- The ring that holds a robot joint's output bearing, fixed gear ring and motor in line.
- Datum: its front end, z = 0, on the joint's axis.
- Front: a crossed roller bearing 120 mm outside, 16 wide, to stand 0.15 proud so that a clamp ring grips it.
- Gear: a ring 110 mm outside, from z = 43.85 to 57.85, held by twelve M5 x 25 screws on a 100 circle from the rear. An 81 mm gear cup passes through it.
- Motor: a 110 mm spigot from z = 63.85, with a shoulder at 72.35 and four radial M3 threads at 67.65, which stand 45 and 131 degrees to either side of the casting's dowel.
- The gear's cam is fixed to the motor, and must enter after the gear ring is in mesh.
- Outer casting: a 140 mm seat with its stop at z = 19.85, then a 121 mm throat. Twelve M4 screws on a 131 circle and one 4 mm dowel on the same circle, midway between two screws.
- Peak torque 380 N m.
- 400 a year; greased inside.

Three units must share one axis, so this is a turned ring in 6061-T6 with its seats bored true to each other.

The bearing seat is 15.85 deep, which leaves the bearing 0.15 proud. The flange round it is 139.9 mm across and takes the M4 screws: 380/(12 x 0.0655) = 483 N each at peak.

One 110.04 mm bore runs in from the rear. It centres first the gear ring and then the motor's spigot. The gear can therefore be meshed and screwed down in plain view, and the cam goes in last with the motor.

The gear ring bears on an inner flange 11 mm thick, the length by which the M5 screws reach past the ring. Its 84 mm bore clears the gear cup. At peak each M5 takes 380/(12 x 0.05) = 633 N.

Behind the outer flange the outside drops to 120 mm, leaving a wall of 5 mm. The four M3 heads are countersunk there, so the ring still slides into the throat.

CAD program (build123d, mm):

```python
"""Bearing housing 32. Carries the output bearing at the front. One bore at the rear centres first the circular spline and then the motor, so that the wave generator goes in last.
Its front end lies at z = 7.15 here, so every z is 7.15 more than in the brief."""

from dataclasses import dataclass
from build123d import *

CLEAR = {3: 3.4, 4: 4.5, 5: 5.5, 6: 6.6, 8: 9, 10: 11}  # ISO 273, medium
HEAD = {3: 5.5, 4: 7, 5: 8.5, 6: 10, 8: 13, 10: 16}  # ISO 4762
SUNK, SUNK_BELOW = 2.24, 0.2  # ISO 10642 head, in thread diameters; how far it lies under a round face
WELL, WELL_EDGE = {3: 7, 4: 9.2}, 0.8  # drill over an ISO 10642 head that lies deep, and the least metal beside it
SLIP = 0.04
CAST_SLIP = 0.1  # play in milled bores, such as those of the castings
EDGE = 0.5  # lead-in chamfer
CLOCKING = 4  # degrees by which two of the motor's radial screws stand off the even pitch
DOWN = (Align.CENTER, Align.CENTER, Align.MAX)
FLIP = Rot(180, 0, 0)


def half_section(points):
    """Half of a round piece's section, from (diameter, z) corners; a third number chamfers that corner."""
    corners, spots = [], [Vector(p[0] / 2, 0, p[1]) for p in points]
    for k, (point, spot) in enumerate(zip(points, spots)):
        if len(point) == 2:
            corners.append(spot)
        else:
            corners += [spot + (other - spot).normalized() * point[2] for other in (spots[k - 1], spots[(k + 1) % len(spots)])]
    return Face(Wire.make_polygon([c for k, c in enumerate(corners) if (c - corners[k - 1]).length > 1e-6]))


def bolt_circle(diameter, count, z, start=0.0, facing=1):
    """Places round a circle; their z points out of the face that they stand on."""
    return [Rot(0, 0, start + k * 360 / count) * Pos(diameter / 2, 0, z) * (Location() if facing > 0 else FLIP) for k in range(count)]


def round_about(diameter, count, z):
    """Places round a cylinder's skin, facing outward. The two next to x stand wider apart, so that the pattern fits in one way only."""
    shifts = [CLOCKING, *[0] * (count - 2), -CLOCKING]
    return [Rot(0, 0, (k + 0.5) * 360 / count + shift) * Pos(diameter / 2, 0, z) * Rot(0, 90, 0) for k, shift in enumerate(shifts)]


def drill(places, diameter, depth):
    with Locations(*places):
        Cylinder(diameter / 2, depth, align=DOWN, mode=Mode.SUBTRACT)


def countersink(places, thread, through):
    head, hole = SUNK * thread, CLEAR[thread]
    with BuildPart(mode=Mode.PRIVATE) as cutter:
        revolve(half_section([(0, 2 * SUNK_BELOW), (head + 4 * SUNK_BELOW, 2 * SUNK_BELOW), (hole, (hole - head) / 2), (hole, -through), (0, -through)]), Axis.Z)
    with Locations(*places):
        add(cutter.part, mode=Mode.SUBTRACT)


SEAM = 1  # gap between two links
BAND_T = 1
BOARD_T = 1.6
SHAFT_BEARING_W = 7
TUBE_BEARING_W = 4
SEAL_W = 4
SEAL_WEB = 1
SHIM_T, END_PLAY = 0.45, 0.05  # the motor shaft lies between two shoulders; the shim is picked to leave this play
TUBE_BOND = 0.03
ENCODER_T = 2
ENCODER_GAP = 0.7
ENCODER_ROOM = 6
STANDOFF_H = 8
RACE_PROUD = 0.15  # the output bearing's rings stand over their seats, so that the screws clamp them
LINER_T = 0.5
SENSOR_SPIGOT = 2
MOTOR_SEAT, MOTOR_SCREWS = 14.5, (3, 10, 4, 9.8)  # behind the circular spline: the motor housing's shoulder, and its radial screws (thread, length, count, place)


@dataclass(frozen=True)
class JointSize:
    """One size of joint. z = 0 is the outer casting's front face, +z runs toward the motor, and the casting's dowel lies toward -x.
    A screw set is (thread, length, count, circle)."""

    number: int  # of the strain wave set
    ratio: int
    rated: float  # N m at the output
    peak: float
    speed: float  # degrees a second
    barrel: float
    wall: float
    stub_z: float
    cap: tuple  # seam height on the axis, seam slope, top height, top slope, edge radius
    band: float
    socket: float
    disc: float  # thickness of the output flange
    boss: float  # the torque sensor's flange, on which the output seal runs
    neck: tuple  # the torque sensor's measuring tube: outside, wall, and the height at which it ends
    radial_screws: tuple
    seat: float  # bore of the outer casting that takes this ring's flange
    cartridge: float
    clamp: float  # thickness of the clamp ring
    clamp_screws: tuple
    disc_screws: tuple
    cup_screws: tuple
    spline_screws: tuple
    dowel: tuple  # one clocks the cartridge in its casting, one the output flange on the torque sensor
    output_seal: float  # its outside
    output_bearing: tuple  # bore, outside, width, static kN, grams
    spline: tuple  # outside, width, pitch diameter, cup length, boss, boss bore, grams
    tube: tuple  # its turned seats, bore, outside as drawn
    hub_bore: float  # of the brake hub, nominal: the outside of the cable tube's bearing
    shaft_bearing: tuple  # bore, outside, seal outside, grams
    shaft_end: float  # seat of the wave generator
    shaft_fit: float  # its interference, and the brake hub's: twice the tolerances of a ground seat and an H6 bore
    v_ring: tuple  # outside, fitted width
    motor: tuple  # outside, stack, length, stator bore, rotor bore, bare rim, N m, grams
    can: float  # outside of the motor housing
    lead_slot: float  # width of the way for the motor's leads
    brake: tuple  # outside, height, N m, grams
    encoder: float  # outside of its rings
    standoff_circle: float
    board: str

    @property
    def bearing_back(self):
        return self.clamp + self.output_bearing[2]

    @property
    def flange_back(self):
        return round(self.clamp_screws[1] - 0.8 * self.clamp_screws[0] + 0.2)

    @property
    def cup_z(self):
        return self.bearing_back + (4 if self.number > 17 else 3)

    @property
    def spline_z(self):
        return self.cup_z + self.spline[3]

    @property
    def motor_face(self):
        return self.spline_z + self.spline[1]

    @property
    def front_bearing(self):
        return self.motor_face + 3 + SEAL_W + SEAL_WEB

    @property
    def end_winding(self):
        return (self.motor[2] - self.motor[1]) / 2

    @property
    def stack_z(self):
        return self.front_bearing + SHAFT_BEARING_W + 1 + self.end_winding

    @property
    def winding_back(self):
        return self.stack_z + self.motor[1] + self.end_winding

    @property
    def rear_bearing(self):
        return self.stack_z + self.motor[1] + 3

    @property
    def brake_z(self):
        return self.rear_bearing + SHAFT_BEARING_W + SHIM_T + END_PLAY + 2

    @property
    def brake_top(self):
        return self.brake_z + self.brake[1]

    @property
    def encoder_z(self):
        return self.brake_top + ENCODER_GAP

    @property
    def tube_bearing_z(self):
        return self.encoder_z + ENCODER_T - TUBE_BEARING_W

    @property
    def shaft_back(self):
        return self.tube_bearing_z - EDGE

    @property
    def nut_z(self):
        return self.encoder_z + 2 * ENCODER_T + ENCODER_GAP

    @property
    def hub_seat(self):
        """The brake hub's bore as ground: the shaft's rear end is pressed into it, and the tube's bearing bonded."""
        return self.hub_bore + TUBE_BOND

    @property
    def board_z(self):
        return self.brake_top + ENCODER_ROOM

    @property
    def plate_z(self):
        return self.board_z + BOARD_T + STANDOFF_H

    @property
    def tube_end(self):
        return self.board_z + BOARD_T + 1

    @property
    def rollers(self):
        """Circle of the output bearing's rollers."""
        return sum(self.output_bearing[:2]) / 2 - 0.5

    @property
    def hub_face(self):
        return self.clamp + SENSOR_SPIGOT + RACE_PROUD

    @property
    def neck_bore(self):
        return self.neck[0] - 2 * self.neck[1]

    @property
    def gauge_z(self):
        return (self.clamp + SENSOR_SPIGOT + self.neck[2]) / 2

    @property
    def flange_face(self):
        return -SEAM - self.disc

    @property
    def link_bore(self):
        """Of the driven link, behind its socket."""
        return self.socket - 7

    @property
    def cup_floor(self):
        return self.cup_z + round(0.084 * self.spline[2], 1)

    @property
    def spline_flange(self):
        """Front of the flange into which the circular spline is screwed."""
        return self.motor_face - self.spline_screws[1]

    @property
    def lined(self):
        """Bore of the cable tube's liner."""
        return self.tube[1] - 2 * LINER_T

    @property
    def throat(self):
        return self.cartridge + 1

    @property
    def ring_back(self):
        return self.flange_back + 3 * self.clamp_screws[0] + 3

    @property
    def groove(self):
        return self.barrel - 2 * BAND_T

    @property
    def screw_line(self):
        """From a socket's end to its radial screws."""
        return max(self.disc / 2, WELL[self.radial_screws[0]] / 2 + WELL_EDGE)


SIZE_32 = JointSize(
    32, 160, 280, 380, 120, barrel=150, wall=5, stub_z=89, cap=(149, 15, 173, 15, 12), band=11.5, socket=132, disc=11, boss=94, neck=(56, 2.1, 16),
    radial_screws=(4, 12, 12), seat=140, cartridge=120, clamp=7, clamp_screws=(4, 30, 12, 131), disc_screws=(6, 25, 8, 68),
    cup_screws=(8, 20, 8, 42), spline_screws=(5, 25, 12, 100), dowel=(4, 12), output_seal=108, output_bearing=(80, 120, 16, 42.1, 700),
    spline=(110, 14, 81.3, 24, 56, 28, 890), tube=(25, 22, 26), hub_bore=32, shaft_bearing=(40, 52, 47, 33), shaft_end=36, shaft_fit=0.055, v_ring=(33, 6),
    motor=(85, 23, 34, 63, 51, 2.2, 2.4, 652), can=102, lead_slot=10, brake=(86, 14, 2.5, 430), encoder=44, standoff_circle=94, board="large")


def clamp_places(j, z):
    return bolt_circle(j.clamp_screws[3], j.clamp_screws[2], z, 180 / j.clamp_screws[2], -1)


def seat_dowel(j, z):
    return bolt_circle(j.clamp_screws[3], 1, z, 180, -1)


def spline_places(j, z):
    return bolt_circle(j.spline_screws[3], j.spline_screws[2], z, 180 / j.spline_screws[2])


def motor_screws(j, diameter):
    return round_about(diameter, MOTOR_SCREWS[2], j.motor_face + MOTOR_SCREWS[3])


j = SIZE_32

front, back, outer = j.clamp + RACE_PROUD, j.motor_face + MOTOR_SEAT, j.seat - CAST_SLIP
room, cup, pilot = j.spline_screws[3] + HEAD[j.spline_screws[0]] + 1, round(j.spline[2] + 2.5), j.spline[0] + SLIP
with BuildPart() as housing:
    revolve(half_section([(j.output_bearing[1], front, EDGE), (outer, front, 0.3), (outer, j.flange_back, 0.8), (j.cartridge, j.flange_back), (j.cartridge, back, EDGE),
                          (pilot, back, EDGE), (pilot, j.spline_z), (cup, j.spline_z, EDGE), (cup, j.spline_flange, EDGE), (room, j.spline_flange),
                          (room, j.bearing_back), (j.output_bearing[1], j.bearing_back)]), Axis.Z)
    drill(clamp_places(j, front), CLEAR[j.clamp_screws[0]], j.flange_back - front)
    drill(seat_dowel(j, front), j.dowel[0] + SLIP, j.flange_back - front)
    drill(spline_places(j, j.spline_z), j.spline_screws[0], j.spline_z - j.spline_flange)
    countersink(motor_screws(j, j.cartridge - 2 * SUNK_BELOW), MOTOR_SCREWS[0], (j.cartridge - pilot) / 2 + 1)

result = housing.part
```
